- Function: closes a ball caster under a robot car, and passes the ball's load to the car.
- Heights are from the centre of the 12 mm main ball, in mm.
- Below: the cup's rim at 7.2, 15.6 in diameter, with a lug 5.6 wide reaching out round each stud.
- Inside: four 3 mm steel balls with their tops at 6.3, centred 5.75 from the axis at 45 degrees to the line of the studs. They mustn't rise.
- Above: two brass hexagon spacers, 4 across flats, seated at 8.5. Their M2 studs pass down into the cup, 8 either side of the axis.
- Load: 29 N upward, shared by the four small balls.
- Indoor floors, with dust.
- One per car, so 10,000 a year.

The spacers sit 1.3 mm above the cup's rim, so the plate is 1.3 mm thick and follows the cup's outline, lugs included. The studs clamp it through 2.2 mm holes.

Four pegs, 2.4 mm across and 0.9 long, reach down to the small balls and stop them from rising.

The load bends the plate between the studs. Each side carries 14.5 N on an arm of 3.9 mm, or 57 N mm. Across 13.3 mm of width that is about 15 MPa, well within acetal's strength. The point contact under each peg is harsher, and may leave a shallow dent at full load; this needs a test.

Acetal also lets the small balls turn against the pegs. The top is flat, so the injection mould parts there and plate and pegs lie in one half.

The model, in build123d:

```python
"""Caster lid. z = 0 is the plate's underside, on the cup's rim, 7.2 above the main ball's centre."""

from math import cos, radians, sin
from build123d import *

SCREW_HOLE = 2.2
DRAFT = 1
CASTER_X = 8
BALL_D = 12
CUP_D = 15.6
CUP_Z = (-3.6, 7.2)
LUG_D = 5.6
LID_T = 1.3
BACKING_D = 3
BACKING_RISE = 40
LID_PEG_D = 2.4
PITCH = 2.54
BACKING_R = (BALL_D + BACKING_D) / 2 * cos(radians(BACKING_RISE))
BACKING_Z = (BALL_D + BACKING_D) / 2 * sin(radians(BACKING_RISE))


def row(count, at=(0, 0), pitch=PITCH, along=(1, 0)):
    """Places in a line, evenly spaced about a point; here, the stud holes."""
    return [(at[0] + along[0] * pitch * (k - (count - 1) / 2), at[1] + along[1] * pitch * (k - (count - 1) / 2)) for k in range(count)]


with BuildPart() as lid:
    with BuildSketch():
        Circle(CUP_D / 2)
        SlotCenterToCenter(2 * CASTER_X, LUG_D)
        with Locations(*row(2, pitch=2 * CASTER_X)):
            Circle(SCREW_HOLE / 2, mode=Mode.SUBTRACT)
    extrude(amount=LID_T)
    with BuildSketch():  # pegs bear on the backing balls
        with PolarLocations(BACKING_R, 4, 45):
            Circle(LID_PEG_D / 2)
    extrude(amount=BACKING_Z + BACKING_D / 2 - CUP_Z[1], taper=DRAFT)

result = lid.part
```
